This part carries the rotor currents of a two-pole mains motor and ties its laminations to the shaft and to the blower wheel around it. Along the axis from the wheel's mid-plane, in mm, the laminations (68.7 bore, 89 outside) run from -19 to 21, with 30 holes of 3 on a 73.4 circle, slanted by 15°; the shaft's 10.09 knurl runs from 25 to 52, behind a collar; the wheel's steel ring, bored 91.92, from -18 to 12, and its hub ends at -20; inside stand a 68 stator and winding heads, 34 to 64 across and reaching 39; the room ends at a cover (-27) and a bearing support (55). It passes 0.5 Nm and must keep the 0.35 mm air gap against an estimated sideways pull of 370 N per mm off centre, beside a winding at up to 155 °C, in 100,000 motors a year.

The air gap is only 0.35 mm, and the field pulls an off-centre rotor further off. Bars, end rings, wheel seat, spokes and hub are therefore one A380 die casting, shot round the laminations. The metal fills the 30 slanted holes, so no bar needs welding.

The hub reaches back from 52 to 25 mm, inside the winding head, which keeps the shaft's overhang short. Eight spokes clear the head's end by 3 mm. They deepen from 5 mm at the rim to 9 mm at the hub, where the pull bends them most.

The 92 mm wheel seat and the 10 mm bore are cut in one chucking, so that the wheel runs true. Its ring is 0.08 mm tight there, and a shoulder at -20 mm stops the hub. The spokes and their end ring are bored out to 69.5 mm, 0.75 mm clear of the stator, so that only the laminations form the air gap.

CAD program (build123d, mm):

```python
"""Rotor cage. Bars and bell, cast round the core in one shot."""

from build123d import *

HUB = (-20, 14)
HUB_RING = (HUB[0] + 2, HUB[1] - 2)
STACK, STATOR_R, AIR_GAP, CORE_R, ROTOR_R = (-19, 21), 34, 0.35, 44.5, 46  # pairs run from left to right
SLOTS = 24
BARS, BAR_D, BAR_R, CAGE_RING = 30, 3, 36.7, 6  # squirrel cage; thin bars limit the current at high slip
SKEW, RELIEF_R = 360 / SLOTS, STATOR_R + AIR_GAP + 0.4  # bars slant by one slot; end rings and spokes lie behind the core's bore
BELL_HUB, BELL_HUB_R, SPOKES, SPOKE_Z, SPOKE_TIP_Z = (25, 52), 9, 8, 42, 47  # the spokes deepen toward the hub, against the magnetic pull
KNURL_D = 10


def level(z, side=1):
    """The level plane at z, facing up or down."""
    return Plane((0, 0, z), x_dir=(side, 0, 0), z_dir=(0, 0, side))


def turned(*points):
    """A section of (r, z) points, revolved about z."""
    with BuildPart() as body:
        with BuildSketch(Plane.XZ):
            Polygon(*points, align=None)
        revolve(axis=Axis.Z)
    return body.part


def make_rotor_core():
    with BuildPart() as core:
        with BuildSketch(level(STACK[0])):
            Circle(CORE_R)
            Circle(STATOR_R + AIR_GAP, mode=Mode.SUBTRACT)
        length = STACK[1] - STACK[0]
        extrude(amount=length)
        with BuildSketch(level(STACK[0] - 1), mode=Mode.PRIVATE) as slot, Locations((BAR_R, 0)):
            Circle(BAR_D / 2)
        bar = Solid.extrude_linear_with_rotation(slot.sketch.face(), (0, 0, STACK[0] - 1), (0, 0, length + 2), SKEW * (length + 2) / length)
        with PolarLocations(0, BARS):
            add(bar, mode=Mode.SUBTRACT)
    return core.part


def bell(bore, draft):
    """End rings, wheel seat, spokes and hub; beyond the core, the bore closes by the draft."""
    start, end = STACK[0] - CAGE_RING, STACK[1] + CAGE_RING
    foot = (bore - 0.4 * draft, end)
    with BuildPart() as spoke:
        with BuildSketch(level(end)):
            Rectangle(ROTOR_R + 5, 4.4, align=(Align.MAX, Align.CENTER))
        extrude(amount=BELL_HUB[1] - end, taper=2)
        add(turned(foot, (ROTOR_R - 1.5, end), (ROTOR_R - 5, SPOKE_TIP_Z), (BELL_HUB_R - 2, BELL_HUB[1] - 1),
                   (BELL_HUB_R - 2, SPOKE_Z), (bore - draft, SPOKE_Z)), mode=Mode.INTERSECT)
    with BuildPart() as body:
        add(turned((RELIEF_R + 0.4, start), (ROTOR_R + 1.7, start), (ROTOR_R + 1.5, HUB[0]), (ROTOR_R, HUB[0]), (ROTOR_R, HUB_RING[1] - 2),
                   (ROTOR_R - 0.4, HUB_RING[1]), (ROTOR_R - 0.4, end), foot, (bore, STACK[1]),
                   (RELIEF_R + 0.1, STACK[1]), (RELIEF_R, STACK[0])))
        with PolarLocations(0, SPOKES):
            add(spoke.part)
        add(turned((KNURL_D / 2, BELL_HUB[0]), (BELL_HUB_R - 0.3, BELL_HUB[0]), (BELL_HUB_R, SPOKE_Z),
                   (BELL_HUB_R - 0.3, BELL_HUB[1]), (KNURL_D / 2, BELL_HUB[1])))
    return body.part


with BuildPart() as cage:
    add(bell(RELIEF_R, 0))
    add(make_rotor_core(), mode=Mode.SUBTRACT)

result = cage.part
```
